When the control of a swinging arm fails, a lever on its pivot swings a rubber buffer, 30 mm in diameter, against a fixed stop. You are designing the stop. The buffer arrives horizontally, 100 mm above or below the pivot's axis, and must be met 39 mm behind that axis; its centre runs 16 mm off the face of the plate that carries the stop. The blow is 10 kN. The plate offers two M10 bolts, one 50 mm behind the axis at 100 mm height, the other 58 mm behind at 77 mm. Nothing may reach further back than 76 mm. The yearly number is 160.

A solid block is the plainest answer: 35 by 50 by 30 mm, sawn from S235 flat bar and drilled with two 11 mm holes. Its 30 mm thickness backs the buffer except for the outermost 1 mm, so the rubber hardly folds over the edge. Spread over the buffer, 10 kN is only 14 MPa.

The block covers heights from 65 to 115 mm. The upper end therefore finishes level with the buffer's edge, and the lower end leaves 12 mm beyond the second bolt's centre. The first bolt stands in line with the blow. Should it take everything in shear, 10 kN on a 58 mm² stress area is 172 MPa; the second bolt keeps the block from turning. The back ends at 74 mm, inside the limit. The same block serves above and below when turned over.

CAD program (CadQuery, mm):

```python
"""Stop block, drawn lying on the plate's face, z = 0. From the pivot's axis X runs to the rear (BLOCK_Y) and Y upward (BLOCK_Z)."""

import cadquery as cq

CLEAR = {4: 4.5, 5: 5.5, 6: 6.6, 8: 9, 10: 11, 12: 13.5, 14: 16}
SPACERS = [(-120, -70), (-120, 70), (50, -100), (50, 100)]
BLOCK_Y, BLOCK_Z, BLOCK_T, BLOCK_BOLTS = (39, 74), (65, 115), 30, [SPACERS[-1], (58, 77)]


def patch(x0, x1, y0, y1):
    return cq.Workplane("XY").polyline([(x0, y0), (x1, y0), (x1, y1), (x0, y1)]).close()


def through(points, d, t):
    """Holes through a flat piece that lies on z = 0."""
    return cq.Workplane("XY", origin=(0, 0, -1)).pushPoints(points).circle(d / 2).extrude(t + 2)


block = patch(*BLOCK_Y, *BLOCK_Z).extrude(BLOCK_T)
block = block.cut(through(BLOCK_BOLTS, CLEAR[10], BLOCK_T))

result = block
```
